- Inside a cable-stripping head that turns at 1000 rpm, this piece slides on a tube and spreads four lever tails, which close centring jaws on the cable.
- Datum: the head's axis; z = 0 at the piece's front end, where a circlip on the tube holds it.
- Tube: 19.96 mm outside. It advances 34 mm.
- Lever tails: four hard skids, 16 mm in diameter, centred at z = 2 at rest. Their centres must go from radius 21.8 to 31.5 and no further, or the jaws collide. Meanwhile they swing back 3.8 mm.
- Spring behind: 28 mm outside, 62 mm long as fitted, its front end at z = 24; 147 N, rising to 294 N when the piece yields by 30 mm.
- It then enters a recess 50 mm in diameter, whose floor is at z = 74.
- Greased; 150 a year.

The skids have to move out by 9.7 mm while the wedge passes them by 34 + 3.8 = 37.8 mm. A flank of 15 degrees needs 9.7/tan 15° = 36 mm, so it just fits. It rises from 26 to 47 mm in diameter. A short cylinder follows: 23.5 mm plus the skid's 8 mm is the permitted 31.5 mm, so the jaws can't be driven together.

At 294 N each skid presses with 294/4/sin 15° = 284 N on what is nearly a point. Soft steel would dent, so I turn the wedge from 16MnCr5, case-harden it, and grind flank and bore.

The 20 mm bore guides over 24 mm of length. Behind it a 29 mm recess takes the spring, which keeps the whole piece to 44 mm. That leaves exactly the 30 mm in which it yields. The 47 mm crest enters the 50 mm recess with 1.5 mm all round.

The model, in CadQuery:

```python
"""Centring wedge."""

import math
import cadquery as cq

WEDGE_S, WEDGE_L, WEDGE_R, WEDGE_CREST, WEDGE_ANGLE = 274, 44, 13, 23.5, 15
WEDGE_SPRING_S0 = 298
WEDGE_SPRING_R = 14.5
TUBE_D = 20
FLOOR_FILLET = 0.5

flank_top = (WEDGE_CREST - WEDGE_R) / math.tan(math.radians(WEDGE_ANGLE))
floor = WEDGE_SPRING_S0 - WEDGE_S

wedge = (
    cq.Workplane("XZ")
    .moveTo(TUBE_D / 2, 0)
    .lineTo(WEDGE_R, 0)
    .lineTo(WEDGE_CREST, flank_top)
    .lineTo(WEDGE_CREST, WEDGE_L)
    .lineTo(WEDGE_SPRING_R, WEDGE_L)
    .lineTo(WEDGE_SPRING_R, floor + FLOOR_FILLET)
    .tangentArcPoint((WEDGE_SPRING_R - FLOOR_FILLET, floor), relative=False)
    .lineTo(TUBE_D / 2, floor)
    .close()
    .revolve(360, (0, 0, 0), (0, 1, 0))
)

result = wedge
```
